A gearmotor drives the arm cranks of a therapy trainer through one last pair of gears. Design the small gear on the motor's output.

- It meshes with a steel wheel of 40 teeth, module 1.5, 20° pressure angle, at a fixed centre distance of 45 mm.
- From the gearbox's face, the wheel's teeth lie between 10 and 20 mm.
- The output shaft is 10 mm thick and 21 mm long, with a 4 mm cross hole 5 mm from that face. The face itself stands still.
- The wheel carries up to 14 N m, in both directions, at up to 60 rpm. Patients' arms also drive the pair backwards.
- The teeth run in grease, inside a cover, and must be quiet.
- 600 pieces a year.

With a 45 mm centre distance and module 1.5, the two gears share 60 teeth, so this one has 20 and turns twice as fast as the wheel. It carries 7 N m, which is 7 / 0.015 = 467 N at the teeth. Over the wheel's 10 mm that bends a tooth with about 467 / (10 × 1.5 × 0.32) = 97 MPa, and C45 takes this without hardening. Its flanks don't. Square to them the force is 467 / cos 20° = 497 N, and their radii at the pitch point, 5.13 and 10.26 mm, act as one of 3.42 mm, so they press with 0.418 × √(497 × 206,000 / (10 × 3.42)) = 723 MPa. Soft C45 pits in long use above some 500 to 600 MPa, so the teeth are induction-hardened to 50 to 55 HRC, which bears about 1,000 MPa. The wheel's teeth feel the same pressure and need the same.

The teeth are 12 mm wide, 1 mm more than the wheel's on each side, so that small errors along the shaft don't narrow the contact. They are thinned by 0.12 mm to leave play.

Toward the gearbox there is a 20 mm hub, which starts 1 mm off the fixed face. A 4 mm spring pin crosses it and carries 7 / 0.010 = 700 N at each side of the shaft. The hub is smaller than the 26 mm root circle, so the hob can run out over it.

The blank is turned from bar, hobbed on its bore, induction-hardened at the teeth only, and blackened.

CAD program (FreeCAD, mm):

```python
"""Pinion. z runs along the motor's output, away from the gearbox, whose face lies at z = 9."""

import math
import FreeCAD as App
import Part
from FreeCAD import Vector

MODULE = 1.5
PINION_TEETH = 20
BACKLASH = 0.12
GEAR_X = 19
GEAR_W = 10
GEARBOX_SHAFT_D = 10
PINION_PIN_X = 14
PINION_HUB_X = 10


def polar(centre, radius, angle):
    return centre[0] + radius * math.cos(math.radians(angle)), centre[1] + radius * math.sin(math.radians(angle))


def gear_outline(teeth):
    """Involute teeth of 20 degrees, with a tooth on +x."""
    pitch = MODULE * teeth / 2
    base, tip, root = pitch * math.cos(math.radians(20)), pitch + MODULE, pitch - 1.25 * MODULE

    def involute(r):
        a = math.acos(min(base / r, 1))
        return math.degrees(math.tan(a) - a)

    def half(r):
        return 90 / teeth - math.degrees(BACKLASH / 2 / pitch) + involute(pitch) - involute(r)

    def spot(r, side, n):
        x, y = polar((0, 0), r, 360 * n / teeth + side * half(r))
        return Vector(x, y, 0)

    def flank(points):
        curve = Part.BSplineCurve()
        curve.interpolate(points)
        return curve.toShape()

    radii = [root + (tip - root) * k / 5 for k in range(6)]
    edges = []
    for k in range(teeth):
        edges += [flank([spot(r, -1, k) for r in radii]),
                  Part.Arc(spot(tip, -1, k), spot(tip, 0, k), spot(tip, 1, k)).toShape(),
                  flank([spot(r, 1, k) for r in radii[::-1]]),
                  Part.Arc(spot(root, 1, k), spot(root, 0, k + 0.5), spot(root, -1, k + 1)).toShape()]
    return Part.Face(Part.Wire(edges))


teeth = PINION_TEETH
pin_z = PINION_PIN_X
pin_d = 4
gear_z = GEAR_X - 1
gear_h = GEAR_W + 2
bore_r = GEARBOX_SHAFT_D / 2

# Toothed rim and hub
rim = gear_outline(teeth)
rim.translate(Vector(0, 0, gear_z))
gear = rim.extrude(Vector(0, 0, gear_h))
hub = Part.makeCylinder(10, gear_z - PINION_HUB_X, Vector(0, 0, PINION_HUB_X))
gear = gear.fuse(hub).removeSplitter()

# Shaft bore, chamfered at the hub's end
gear = gear.cut(Part.makeCylinder(bore_r, 40, Vector(0, 0, 0)))
gear = gear.cut(Part.makeCone(bore_r + 0.4, bore_r, 0.4, Vector(0, 0, PINION_HUB_X)))

# Pin hole across the hub
gear = gear.cut(Part.makeCylinder(pin_d / 2, 40, Vector(0, -20, pin_z), Vector(0, 1, 0)))

result = gear
Part.show(result)
```
